- Slides 6 mm down round a pipette's shaft to push off the tip; also the grip by which users unscrew the shaft. Heights are from the tip's mouth.
- Shaft inside: 5.45 mm across at 3, 7.5 at 66, 11.8 at 69.5, 12.2 at 80. Its 20.4 mm flange, from 80.5 to 82.5, has four notches at 90°, 1.8 mm wide and 1 mm deep. A spring holds the sleeve up against the flange's underside.
- Clip below: a cup with a 7.16 mm bore, floor at 2, rim at 6.5, and a side window 2.4 × 2.2 mm centred at 3.9. Fingers must be able to pull it off.
- Collar above: M23 × 0.75, 4.5 mm long, its 26.2 mm shoulder at 94.5.
- At most 12 mm wide over the first 50 mm.
- Loads: 45 N down, from a hard thumb on a stuck tip; about 250 N·mm to loosen the shaft.
- Autoclave, 121 °C, 20 min. 20,000 a year.

Slim below and wide above: the sleeve must reach into tubes, yet cover the shaft's flange and give the fingers something to turn. It grows from 8.5 mm above the clip to 11.1 mm at 61 mm over the tip's mouth, inside the 12 mm limit. Then it flares to 26 mm, level with the collar.

Medical polypropylene stands 121 °C, and the part is moulded along its axis.

The clip sits on a 7.2 mm spigot. Its wall is thinnest at the top, just under 0.6 mm, where 45 N on 11.9 mm² is 3.8 MPa. A bead 0.3 mm high snaps into the clip's window. It is ramped both ways, so a firm pull frees the clip.

Four inner ribs do two jobs. A step on each meets the flange's underside and stops the sleeve's return. A blade above it runs in the flange's notch through the whole 6 mm, so turning the sleeve turns the shaft. At a radius of 9.8 mm, 250 N·mm puts 250 / (4 × 9.8) = 6.4 N on each blade.

The model, in CadQuery:

```python
"""Ejector sleeve. z = 0 is its lower end, 2 mm above the tip's mouth; SHAFT_Z, CLIP_Z and SLEEVE_Z count from the tip's point."""

import cadquery as cq

TIP_L = 51
CONE_SEAT = 7
SHAFT_Z = TIP_L - CONE_SEAT
FLANGE_Z = 87.5
SPLINES = 4
BREAK = 0.2
CLIP_Z, CLIP_H, CLIP_FLOOR, CLIP_D, CLIP_SEAT = TIP_L + 0.5, 6, 1.5, 8.4, 7.2  # the clip stops a tip that is pushed on too hard
BARB_Z = 1
BARB_L = 1.8
BARB_H = 0.3
SLEEVE_Z, SLEEVE_L, SLEEVE_D = CLIP_Z + CLIP_FLOOR, 92.5, 26
SLEEVE_MID_WALL = [(3.2, 0), (4, 32), (4.9, 60), (6.2, 62.3), (9, 64.7), (10.3, 68.5), (12.2, SLEEVE_L + 1)]
COLLAR_THREAD = 23
COLLAR_THREAD_L = 4.5


def turned(*outline):
    """A solid of revolution about z, from (radius, z) corners."""
    return cq.Workplane("XZ").polyline(outline).close().revolve(360, (0, 0, 0), (0, 1, 0))


def pad(plane, width, height, length, radius, draft):
    """A rib or pocket that widens away from the plane."""
    profile = cq.Sketch().rect(width, height).vertices().fillet(radius)
    return cq.Workplane(plane).placeSketch(profile).extrude(length, taper=-draft)


spigot, thread = CLIP_H - CLIP_FLOOR, SLEEVE_L - COLLAR_THREAD_L - 0.5
stop = SHAFT_Z + FLANGE_Z - SLEEVE_Z
# its step is the upper stop, its blade turns the shaft
rib = (
    pad(cq.Plane((8.9, 0, stop), (1, 0, 0), (0, 0, -1)), 2.4, 1.1, 16, 0.2, 0.6)
    .union(pad(cq.Plane((10.35, 0, thread - 0.5), (1, 0, 0), (0, 0, -1)), 1.7, 1.1, 20, 0.2, 0.6))
    .intersect(turned((0, 0), *SLEEVE_MID_WALL, (0, SLEEVE_L + 1)))
)
sleeve = (
    cq.Workplane("XZ")
    .moveTo(CLIP_SEAT / 2 - 0.65, 0)
    .lineTo(CLIP_SEAT / 2, 0)
    .lineTo(CLIP_SEAT / 2, spigot)
    .lineTo(CLIP_D / 2 - BREAK, spigot)
    .lineTo(CLIP_D / 2 + 0.05, spigot + BREAK)
    .threePointArc((4.65, 32), (5.55, 59.5))
    .radiusArc((6.8, 61.8), 3)
    .radiusArc((11, 68.5), -8.6)
    .lineTo(SLEEVE_D / 2, SLEEVE_L)
    .lineTo(COLLAR_THREAD / 2, SLEEVE_L)
    .lineTo(COLLAR_THREAD / 2, thread)
    .lineTo(11.1, thread)
    .lineTo(9.6, 68.6)
    .radiusArc((6, 63), 7.2)
    .radiusArc((4.25, 59.6), -4.4)
    .lineTo(3.5, 32)
    .close()
    .revolve(360, (0, 0, 0), (0, 1, 0))
)
for i in range(SPLINES):
    sleeve = sleeve.union(rib.rotate((0, 0, 0), (0, 0, 1), 45 + i * 360 / SPLINES))

# bead for the clip, ramped both ways so that fingers pull the clip off
bead = (
    cq.Workplane("YZ")
    .polyline([
        (CLIP_SEAT / 2 - 0.1, BARB_Z),
        (CLIP_SEAT / 2 + BARB_H, BARB_Z + BARB_L - 0.6),
        (CLIP_SEAT / 2 + BARB_H, BARB_Z + BARB_L - 0.4),
        (CLIP_SEAT / 2 - 0.1, BARB_Z + BARB_L + 0.3),
    ])
    .close()
    .revolve(30, (0, 0, 0), (0, 1, 0))
    .rotate((0, 0, 0), (0, 0, 1), -15)
)

result = sleeve.union(bead)
```
